Three planet gears in a robot's base gearbox are driven by one hollow sun gear, which turns in oil around a fixed 116 mm cable tube and carries 430 N m at its peak. Heights are from the gearbox's mounting face: the planets have 36 teeth of module 2.5 and 20°, stand on radius 123.75 and are toothed from 131.5 to 147.5 mm, above an end face at 130 mm; the driving wheel has a 139.99 mm bore from 150 mm up, with 5 mm cross holes at 155 mm, at 90°, 210° and 330°, and in it a bearing begins at 162 mm, of which only the outer ring, beyond 134 mm diameter, may be touched. Production is 400 a year.

The centre distance fixes the teeth: 2 x 123.75 / 2.5 - 36 = 63. Sun and planet add up to 99, a multiple of three, so three equal planets mesh at even spacing. Each takes 430 / (3 x 0.0788) = 1.8 kN, a light load for hardened teeth 16 mm wide.

The toothed part runs from 131 to 148 mm, half a millimetre past the planets at each end and 1 mm above the gearbox's end face. The bore is 118 mm, which leaves 1 mm all round the tube.

Above the teeth comes a neck of 139 mm, below the tooth roots, so the hob runs out freely. The spigot then grows to 140.03 mm and presses into the wheel, with cross holes to match. Its top face supports the bearing. A recess of 134 mm, 1 mm deep, keeps it off the inner ring.

It is turned from a ring of 16MnCr5, hobbed, case-hardened and ground on the spigot. The spigot is masked from the carbon, so it stays soft enough to drill: its cross holes are drilled and reamed through the wheel's after pressing, with the bearing covered, since holes made beforehand would not line up for fitted pins.

The part in CadQuery (millimetres):

```python
"""A1 sun gear."""

import math
import cadquery as cq

CRANK_ANGLES = (90, 210, 330)
BACKLASH = 0.02  # modules, off the teeth of each gear
SUN_SPIGOT = 12
SUN_PIN = (5, 12)
HUB_WALL = 8

module, sun, width, length, bore_r = 2.5, 63, 16, 130, 58
shoulder, bearing = 162, (110, 140, 16)


def polar(r, angle):
    return (r * math.cos(math.radians(angle)), r * math.sin(math.radians(angle)))


def gear_outline(work, module, teeth, backlash=0.1, over=0):
    """Involute teeth of 20 degrees, 2.25 modules deep; a tooth stands at the angle 0."""
    pitch_r, pressure = module * teeth / 2, math.radians(20)
    base_r, tip_r, root_r = pitch_r * math.cos(pressure), pitch_r + module + over, pitch_r - module * 1.25
    thick = module * math.pi / 2 - backlash

    def half(r):
        roll = math.acos(min(base_r / r, 1))
        return math.degrees(thick / (2 * pitch_r) + math.tan(pressure) - pressure - math.tan(roll) + roll)

    mid_r, step = 0.6 * root_r + 0.4 * tip_r, 360 / teeth
    work = work.moveTo(*polar(root_r, -half(root_r)))
    for k in range(teeth):
        a = k * step
        work = (
            work.threePointArc(polar(mid_r, a - half(mid_r)), polar(tip_r, a - half(tip_r)))
            .lineTo(*polar(tip_r, a + half(tip_r)))
            .threePointArc(polar(mid_r, a + half(mid_r)), polar(root_r, a + half(root_r)))
            .lineTo(*polar(root_r, a + step - half(root_r)))
        )
    return work.close()


z0, z1 = length + 1, length + width + 2
tip = module * (sun / 2 + 1)
spigot = bearing[1] / 2 + 0.015
bore = bore_r + 1
relief = bearing[1] / 2 - (bearing[1] - bearing[0]) / 10
hub = bearing[1] / 2 + HUB_WALL

outside = [
    (tip - 0.5, z0),
    (tip, z0 + 0.5),
    (tip, z1),
    (spigot - 0.5, z1),
    (spigot - 0.5, shoulder - SUN_SPIGOT + 1),
    (spigot, shoulder - SUN_SPIGOT + 1),
    (spigot, shoulder - 0.5),
    (spigot - 0.3, shoulder),
]
inside = [(relief, shoulder), (relief, shoulder - 1), (bore, shoulder - 1), (bore, z0)]

gear = cq.Workplane("XZ").polyline(outside + inside).close().revolve(360, (0, 0, 0), (0, 1, 0))

gaps = cq.Workplane("XY", origin=(0, 0, z0)).circle(module * (sun + 5) / 2)
gaps = gear_outline(gaps, module, sun, BACKLASH * module, over=0.1).extrude(z1 - z0)
gear = gear.cut(gaps)

for angle in CRANK_ANGLES:
    face = cq.Plane(origin=(*polar(hub, angle), shoulder - 7), xDir=(0, 0, 1), normal=(*polar(1, angle), 0))
    gear = gear.cut(cq.Workplane(face).circle(SUN_PIN[0] / 2).extrude(-(hub - bore_r)))

result = gear
```
